- Shields a rotary shaft seal from grit and dripping water, where a fixed cable sleeve comes up through a turning floor.
- Datum: top end of the sleeve, on its axis.
- Sleeve: steel, 99.96 mm outside, 92 mm bore. Cables fill the bore, which must stay open.
- Floor: its top lies 6 mm below the datum, with a 106 mm hole round the sleeve. It turns ±180° at up to 150°/s and must not be touched.
- A motor mount on that floor comes within 59 mm of the axis.
- The joint may warm by 50 K. The hood must stay put without any service.
- Yearly need: 60.

The hood has to cover a 106 mm hole yet pass a mount 59 mm from the axis. At 114 mm across it overlaps the hole by 4 mm all round and clears the mount by about 2 mm.

It is a turned ring with a 5 mm skirt, which ends 1 mm above the moving floor, and a 2 mm top that rests on the sleeve's end and leaves the 92 mm bore open.

A press fit holds it, 0.09 mm tight, so no screws can work loose above the seal. The steel matches the sleeve. An aluminium hood would grow 100 × 11 × 10⁻⁶ × 50 = 0.055 mm more than the sleeve when warm and lose over half its grip. A chamfer at the skirt's mouth starts it straight.

CAD program (build123d, mm):

```python
"""Sleeve hood. Pressed on the sleeve's top, it keeps grit and drip water off the seal. It is steel like the sleeve, so that it stays tight when warm."""

from build123d import *

FIT = 0.04
EDGE = 0.5
SLEEVE_D = 100
SLEEVE_BORE = 92
SLEEVE_HOOD = (114, 5, 2)
HOOD_TIGHT = 0.09  # what the hood's bore is smaller than the sleeve


def outline(points, plane=Plane.XY, corner=0):
    """A closed sketch through the points, its corners rounded."""
    points = [tuple(p)[:2] for p in points]
    if sum(a[0] * b[1] - b[0] * a[1] for a, b in zip(points, points[1:] + points[:1])) < 0:
        points.reverse()
    with BuildSketch(plane) as sketch:
        Polygon(*points, align=None)
        if corner:
            fillet(sketch.vertices(), corner)
    return sketch.sketch


def half_section(start, *outside, bore=(), edge=EDGE):
    """Half the section of a round piece along z, from steps (diameter, up to), with its outside corners chamfered."""

    def flank(steps):
        points, z = [], start
        for d, to, *cone in steps:
            points += [(d / 2, to)] if cone else [(d / 2, z), (d / 2, to)]
            z = to
        return points

    corners = flank(outside) + flank(bore or [(0, outside[-1][1])])[::-1]
    corners = [Vector(p) for k, p in enumerate(corners) if p != corners[k - 1]]
    points = []
    for before, here, after in zip(corners[-1:] + corners, corners, corners[1:] + corners[:1]):
        back, on = before - here, after - here
        turn = on.normalized().cross(back.normalized()).Z
        if turn > 0.9 and here.X and edge and min(back.length, on.length) > 0.4:
            size = min(edge, 0.4 * back.length, 0.4 * on.length)
            points += [here + back.normalized() * size, here + on.normalized() * size]
        elif abs(turn) > 1e-6:
            points.append(here)
    return outline(points, Plane.XZ)


def turn(*steps, at=Location(), mode=Mode.ADD, **how):
    """Revolves a stepped section about the z axis of a frame."""
    revolve(at * half_section(*steps, **how), Axis(at), mode=mode)


d, skirt, top = SLEEVE_HOOD
with BuildPart() as hood:
    turn(-skirt, (d, top), bore=[(SLEEVE_D - FIT - HOOD_TIGHT, 0), (SLEEVE_BORE, top)], edge=0.8)

result = hood.part
```
